This housing surrounds the lower spring cylinder of a tamping rammer, holds the leg's oil and carries a bellows.

Datum: top of the steel flange it stands on, on the cylinder's axis.

- Flange 150 mm across. Four M10 screws rise 19 mm through it on a 118 mm circle, the first 22.5 degrees clockwise from straight rear, seen from above.
- The cylinder is 91.5 mm across up to 34 mm high, and slimmer above. The housing must seal on it. A weld bead fills the corner at its foot.
- A guide, 108 mm across, dips to 94 mm above the datum.
- Bellows cuff: 160 mm bore, 36 mm long, clamped round the top. The housing's top edge is 220 mm high.
- At the rear: an M12 × 1.5 drain just above the floor and an M16 × 1.5 oil gauge 69 mm up, each with a flat for its sealing ring.
- Air inside reaches about 0.6 bar. Stones strike outside.
- 1,500 a year.

A light, oil-tight pot with a thick floor suits sand casting in aluminium A356, over one core, with the fits turned afterwards.

The floor is 34 mm thick. It takes M10 threads 23 mm deep without breaking into the oil, and it holds the seal: a groove 96.3 mm across squeezes a 3 mm O-ring to 2.4 mm on the cylinder. The 91.7 mm bore flares to 101.7 mm at the bottom to clear the weld.

Above the floor the room widens from 136 to 149 mm, which is the core's draft and leaves space round the guide. The outside grows from 150 mm. Its top 36 mm is turned to 160 mm for the cuff, with a small step below as a stop. The wall is thinnest there, 5.5 mm at the rim.

A rib inside the rear wall thickens it to about 15 mm for both ports. The drain's centre is 42 mm up, so its hole starts 2 mm above the floor. Flats 28 mm high seat the sealing rings.

CAD program (CadQuery, mm):

```python
"""Sleeve."""

import cadquery as cq

BASE_PCD = 118
LAND_D = 91.5
FLANGE_D = 150
SLEEVE_L = 220
SLEEVE_TOP_D = 166
SLEEVE_FLOOR = 34
CUFF_D = 160
CUFF_L = 36
PORTS, PORT_FACE, PORT_SEAT = [(42, 12, 1.5), (69, 16, 1.5)], 74.5, 28  # drain and gauge: height, thread, pitch; then the flats' distance from the axis and their height
TAP_DRILL = {6: 5, 8: 6.8, 10: 8.5}


def tapped(body, d, depth):
    """Screw holes that go up from the underside of the sleeve."""
    for diameter, length in ((d, depth), (TAP_DRILL[d], depth + 3)):
        body = body.cut(
            cq.Workplane("XY")
            .polarArray(BASE_PCD / 2, 67.5, 360, 4)
            .circle(diameter / 2)
            .extrude(length)
        )
    return body


SLEEVE_BORE, SLEEVE_GROOVE = LAND_D + 0.2, (96.3, 16, 4)  # groove for an O-ring 91 x 3


def sleeve_room():
    """The inside of the sleeve, with the rib that carries both ports."""
    room = (
        cq.Workplane("YX", origin=(0, 0, SLEEVE_L))
        .circle((CUFF_D - 11) / 2)
        .extrude(SLEEVE_L - SLEEVE_FLOOR, taper=2)
        .faces("<Z")
        .edges()
        .fillet(5)
    )
    rib = (
        cq.Workplane("XY", origin=(0, 78, SLEEVE_FLOOR))
        .placeSketch(cq.Sketch().rect(38, 38).vertices().fillet(6))
        .extrude(PORTS[1][0] + 20 - SLEEVE_FLOOR, taper=2)
    )
    return room.cut(rib)


part = (
    cq.Workplane("XZ")
    .polyline([
        (SLEEVE_BORE / 2 + 5, 0),
        (FLANGE_D / 2, 0),
        (SLEEVE_TOP_D / 2, SLEEVE_L),
        (SLEEVE_BORE / 2, SLEEVE_L),
        (SLEEVE_BORE / 2, 5),
    ])
    .close()
    .revolve(360, (0, 0, 0), (0, 1, 0))
)
part = part.cut(sleeve_room())

cuff_seat = (
    cq.Workplane("XY", origin=(0, 0, SLEEVE_L - CUFF_L))
    .circle(180 / 2)
    .circle(CUFF_D / 2)
    .extrude(CUFF_L)
)
groove = (
    cq.Workplane("XY", origin=(0, 0, SLEEVE_GROOVE[1]))
    .circle(SLEEVE_GROOVE[0] / 2)
    .extrude(SLEEVE_GROOVE[2])
)
part = part.cut(cuff_seat).cut(groove)
part = tapped(part, 10, 23)

for z, d, pitch in PORTS:
    # a flat for the sealing ring
    flat = cq.Workplane("XY", origin=(0, PORT_FACE + 5, z)).box(FLANGE_D, 10, PORT_SEAT)
    port = cq.Workplane("XZ", origin=(0, PORT_FACE, z)).circle(d / 2).extrude(20)
    part = part.cut(flat).cut(port)

result = part
```
